- A rocker under a floor robot swings on this part by up to 6 degrees each way, all day, over joints and sills.
- Datum: the middle of the pivot, on its axis.
- Two lugs, each 12 mm thick with a reamed 25 mm bore, have their inner faces 69 from the middle.
- Two bronze bushes, bore 25, sit in the rocker from 48.5 to 68.5 on each side.
- A 4 mm keeper plate lies on the outer face of one lug, with its straight edge 9.2 from the axis. It must hold the part endwise and stop it turning.
- Load: 5 kN across the axis, shared by both ends.
- Dust and some water from floor cleaning.
- It must come out for service from the keeper's side.
- Quantity: 360 a year.

Strength is no issue. Each end carries 2.5 kN from lug centre to bush centre, 16.5 mm, which bends a 25 pin with 27 MPa. Wear in the bushes decides, so the pin is C45, induction-hardened and ground.

It keeps one diameter over its whole length, 24.96, and can therefore be ground centreless from inch bar. That leaves 0.04 play in the 25 bores.

At 174 long it ends flush with the far lug and stands 12 out of the near one. A slot there, 4.2 wide and 3.5 deep, takes the keeper. Its flat floor stops the pin turning, its walls stop it sliding, and 7.9 mm of full section remain outside it. Both ends have a 1 mm chamfer to find the bushes.

The model, in FreeCAD:

```python
"""Pivot pin."""

import FreeCAD as App
import Part
from FreeCAD import Vector

PIN_D = 25
PIN_PLAY = 0.04
BOSS_L = 130
BUSH_COLLAR = 3.5
LUG_T = 12
LUG_IN = BOSS_L / 2 + BUSH_COLLAR + 0.5
LUG_OUT = LUG_IN + LUG_T
PIN_HEAD = 12
KEEPER_T = 4
KEEPER_FLAT = 9

pin = Part.makeCylinder((PIN_D - PIN_PLAY) / 2, 2 * LUG_OUT + PIN_HEAD, Vector(0, 0, -LUG_OUT))
pin = pin.makeChamfer(1, [e for e in pin.Edges if isinstance(e.Curve, Part.Circle)])
slot = Part.makeBox(PIN_D, PIN_D, KEEPER_T + 0.2, Vector(-PIN_D / 2, KEEPER_FLAT, LUG_OUT - 0.1))  # the keeper's slot
pin = pin.cut(slot)

result = pin
Part.show(result)
```
